- End cover of a cryopump's motor space, in helium at up to 25 bar; 300 a year.
- Datum: centre of the outer face.
- Sleeve: 105 mm outside, 95 mm bore, O-ring step out to 100.4 mm. The motor ends 13 mm inside it; its leads need 15 mm.
- Eight M5 tie screws pass outside the sleeve at (±32, ±46.5) and (±43, ±36.5).
- Return flange at (32, 0): 11.9 mm spigot, four M4 on a 33 mm circle from 45°.
- Power receptacle at (0, 33): M12 × 1, 14 mm long. Relief cartridge at (0, −31): M10 × 1, 12 mm long. Each of the three ports has a 2 mm O-ring.
- Earth screw inside at (−25, 0), M4.
- A 12 mm supply tube runs past at x −61, parallel to the axis. Its clamp takes two M4 screws at y ±11, 5 mm below the outer face.

Pressure over the 100.4 mm seal makes 19.8 kN, so each tie screw carries 2.5 kN, or 174 MPa. The cover is turned from 6061-T6 and then milled and drilled.

The floor is 14 mm thick. As a plain plate it sees 1.24 × 2.5 × (50.2/14)² = 40 MPa, which leaves room for the stress round the ports. The same 14 mm suits the receptacle's thread, and the M4 holes can stay blind, 2.4 mm short of breaking through, so they need no seals.

A 94.9 mm spigot centres the cover in the sleeve. An 86 mm recess in it gives the leads 16 mm behind the motor. The rim is 123 mm across, just enough for the tie screws' heads.

One side is cut flat at x −55, where the full rim would foul the supply tube. The tube rests on this flat, and the clamp screws into it. Each port has an O-ring step 1.5 mm deep.

CAD program (build123d, mm):

```python
"""Motor cover."""

from math import cos, radians, sin
from build123d import *

def polar(r, *angles):
    return [(r * cos(radians(a)), r * sin(radians(a))) for a in angles]


def bolt_circle(d, count, start=0):
    return polar(d / 2, *[start + 360 * k / count for k in range(count)])


def corners(x, y):
    return [(x, y), (-x, y), (-x, -y), (x, -y)]


PITCH = {3: 0.5, 4: 0.7, 5: 0.8, 6: 1, 8: 1.25}
TAP_DEPTH = {3: 5, 4: 10.2, 5: 14, 6: 17, 8: 8}
CLEAR = {4: 4.5, 5: 5.5, 6: 6.6, 8: 9}
SEAT_DEPTH = 1.5
SEAT_WIDTH = 2.7
SLIP = 0.1
SPIGOT = 3
EDGE = 0.4
FOUR_SCREWS = bolt_circle(33, 4, 45)
TUBE_D = 12
TUBE_Y = -61
CLAMP_W = 10
CLAMP_SCREWS = polar(11, 90, 270)
TIE_SCREWS = corners(32, 46.5) + corners(43, 36.5)
SLEEVE_D = 105
SLEEVE_BORE = 95
END_D, END_T, END_CONE, END_FLAT = 123, 17, 8, TUBE_Y + TUBE_D / 2
END_RECESS = 86
END_FLOOR = 14
EARTH_AT = (-25, 0)
RETURN_Y = 32
RETURN_HOLE = 12
RETURN_SCREWS = [(RETURN_Y + x, y) for x, y in FOUR_SCREWS]
SOCKET_AT, SOCKET_THREAD, SAFETY_AT, SAFETY_THREAD = 33, 12, -31, 10
END_PORTS = [(RETURN_HOLE, (RETURN_Y, 0)), (SOCKET_THREAD, (0, SOCKET_AT)), (SAFETY_THREAD, (0, SAFETY_AT))]
CENTRE = [(0, 0)]


def disc(d, z0, z1, at=CENTRE, mode=Mode.ADD):
    with Locations(*[(x, y, (z0 + z1) / 2) for x, y in at]):
        Cylinder(d / 2, abs(z1 - z0), mode=mode)


def bore(d, z0, z1, at=CENTRE):
    disc(d, z0, z1, at, Mode.SUBTRACT)


def tapped(size, mouth, end, at=CENTRE):
    """A blind thread, drilled two pitches deeper."""
    bore(size, mouth, end, at)
    bore(size - PITCH[size], mouth, end + (2 if end > mouth else -2) * PITCH[size], at)


def ring_seat(d, face, way=-1, at=CENTRE):
    """The step for an O-ring round a spigot of diameter d."""
    bore(d + 2 * SEAT_WIDTH, face, face + way * SEAT_DEPTH, at)


def revolved(*outline, mode=Mode.ADD):
    """An outline of (diameter, z) turned about z."""
    with BuildSketch(Plane.XZ) as half:
        Polygon(*[(d / 2, z) for d, z in outline], align=None)
    revolve(half.sketch, Axis.Z, mode=mode)


def rim(d, *heights):
    return [e for e in edges().filter_by(GeomType.CIRCLE)
            if abs(2 * e.radius - d) < 0.001 and any((e.arc_center - Vector(0, 0, z)).length < 0.001 for z in heights)]


with BuildPart() as cover:
    revolved((0, -END_T), (SLEEVE_D, -END_T), (END_D, END_CONE - END_T), (END_D, 0), (0, 0))
    chamfer(rim(END_D, 0), EDGE)
    disc(SLEEVE_BORE - SLIP, -END_T - SPIGOT, -END_T)
    bore(END_RECESS, -END_T - SPIGOT, -END_FLOOR)
    split(bisect_by=Plane.YZ.offset(END_FLAT))
    bore(CLEAR[5], -END_T, 0, TIE_SCREWS)
    for d, at in END_PORTS:
        bore(d, -END_FLOOR, 0, [at])
        ring_seat(d, 0, at=[at])
    tapped(4, 0, -TAP_DEPTH[4], RETURN_SCREWS)
    tapped(4, -END_FLOOR, TAP_DEPTH[4] - END_FLOOR, [EARTH_AT])
    with Locations(Location((END_FLAT, 0, -CLAMP_W / 2), (0, 90, 0))):
        tapped(4, 0, TAP_DEPTH[4], CLAMP_SCREWS)

result = cover.part
```
